- Two of these, 120 mm apart, hold up the steering wheel's deck on a driving simulator.
- Datum: the axis of a 32 mm round tube that runs across the rig, and to which they are fixed.
- The deck is a flat 4 mm plate. Its underside lies 49 mm above the datum and reaches back over the driver's knees.
- The wheel base is bolted to the deck 155 mm behind the tube.
- Load: 300 N down on the wheel's rim, 320 mm behind the tube and up to 135 mm to either side of the middle.
- Knee room: nothing may hang more than 55 mm below the deck, and the less towards the driver the better.
- 10 a year, for indoor use.

This is a bracket whose bending grows from the wheel towards the tube, so its depth should grow too. Cut from flat plate, it can have just that shape: 12 mm deep at the driver's end and 49 mm at the tube. The slope leaves the room where the knees are.

A push on the side of the rim loads the nearer rib with 300 x 195 / 120 = 488 N, or 156 N m at the tube. There a half-round saddle of 32 mm is cut into the lower edge, and 33 mm of plate stays above it. At 5 mm thick that is about 900 mm³ and 174 MPa, within S235's 235. The saddle sets the rib's place and lets it be welded half way round the tube, with 12 mm of plate before and behind.

The rib runs 215 mm back from the tube's axis, 60 mm past the wheel's bolts, so the thin deck isn't left to carry them alone. Laser cutting gives the saddle and outline in one step, with no bend.

The part in FreeCAD (millimetres):

```python
"""Deck rib, drawn flat: x runs forward and y up, from an origin on the floor at the rig's rear. The tube's axis, the brief's datum, lies at x = 1714.8, y = 563.2."""

import math
import FreeCAD as App
import Part
from FreeCAD import Vector

LOOP_D = 40
LOOP_FRONT = 2255
GLIDE_T = 3
ARCH_D = 32
ARCH_L = 764
ARCH_SLOPE = 45
DECK_Z = 612
RIB_T = 5
RIB_REAR = 1500
RIB_TIP = 12
RIB_SADDLE = 28


def sin(degrees):
    return math.sin(math.radians(degrees))


def cos(degrees):
    return math.cos(math.radians(degrees))


LOOP_Z = GLIDE_T + LOOP_D / 2
ARCH_TOP = Vector(LOOP_FRONT - ARCH_L * cos(ARCH_SLOPE), 0, LOOP_Z + ARCH_L * sin(ARCH_SLOPE))


def plate(corners, thickness, holes, radius):
    """A flat piece with (x, y, diameter) holes."""
    points = [Vector(x, y, 0) for x, y in corners]
    p = Part.Face(Part.makePolygon(points + points[:1])).extrude(Vector(0, 0, thickness))
    p = p.makeFillet(radius, [e for e in p.Edges if e.BoundBox.ZLength > thickness / 2])
    for x, y, d in holes:
        p = p.cut(Part.makeCylinder(d / 2, thickness + 2, Vector(x, y, -1)))
    return p


def make_deck_rib():
    x, z = ARCH_TOP.x, ARCH_TOP.z
    corners = [
        (RIB_REAR, DECK_Z),
        (RIB_REAR, DECK_Z - RIB_TIP),
        (x - RIB_SADDLE, z),
        (x + RIB_SADDLE, z),
        (x + RIB_SADDLE, DECK_Z),
    ]
    return plate(corners, RIB_T, [(x, z, ARCH_D)], radius=2)


result = make_deck_rib()
Part.show(result)
```
